Each drive screw of the router is held endways by two collars, one inside each end bearing. That makes six per machine, 600 a year.

The screw is stainless, 8 mm over its thread, and carries on threaded through the collar. The bearing sits in a 16 mm pocket in the end plate. A 1 mm shim, 10.5 mm in diameter, lies on its inner ring, and its free face is still 1 mm inside the pocket. The collar bears on that face and turns with the screw.

Beyond the pocket it stands in a channel that is open on one side only. In the tightest drive a 15.2 mm wheel comes close: its centre is 14.2 mm beside the screw's axis and 9.5 mm from the pocket's mouth.

When a carriage hits its stop, the screw pushes with 640 N. The collar must not slip, and its position is set with a hex key during assembly.

Because the collar starts 1 mm inside the pocket, it has to be smaller than 16 mm. At 14 mm it has 1 mm all round, and with a width of 7 mm it passes the wheel with 0.5 mm to spare.

Grip on a threaded screw comes from set screws with cup points that bed into the thread's crests. I use two M5, 90 degrees apart, so that both face the channel's open side and a key reaches them. They must be 4 mm long: they then stand 1 mm out of the collar and, as they turn, pass the wheel with only 0.3 mm to spare. Screws of 5 mm would strike it. I estimate that they hold 1.3 kN together, twice the 640 N; a pull test has to confirm it.

The bore is 8.1 mm, which slides over the crests. That leaves a wall of 2.95 mm, under four turns of M5 thread, so the collar is steel. Free-cutting 11SMnPb30 turns and taps cleanly, and blackening protects it indoors. The 7 mm width leaves 1 mm on each side of the threads. It is turned from bar, then drilled and tapped across in a jig. The outer edges have 0.3 mm chamfers.

The model, in build123d:

```python
"""Lock collar."""

from build123d import *

M5 = 5
COLLAR_D, COLLAR_W, COLLAR_BORE, COLLAR_CHAMFER = 14, 7, 8.1, 0.3
COLLAR_GRUB_ANGLES = (-45, 45)
ABOVE = (Align.CENTER, Align.CENTER, Align.MIN)


def sleeve(d, bore, length, edge=0):
    with BuildPart() as part:
        Cylinder(d / 2, length, align=ABOVE)
        if edge:
            chamfer(part.edges().filter_by(GeomType.CIRCLE), edge)
        Hole(bore / 2)
    return part.part


COLLAR_GRUB_WAYS = [Vector(0, 1, 0).rotate(Axis.Z, angle) for angle in COLLAR_GRUB_ANGLES]

ring = sleeve(COLLAR_D, COLLAR_BORE, COLLAR_W, COLLAR_CHAMFER)
with BuildPart() as part:
    add(ring)
    with Locations(*[Plane((0, 0, COLLAR_W / 2), z_dir=out) for out in COLLAR_GRUB_WAYS]):
        Cylinder(M5 / 2, COLLAR_D, align=ABOVE, mode=Mode.SUBTRACT)

result = part.part
```
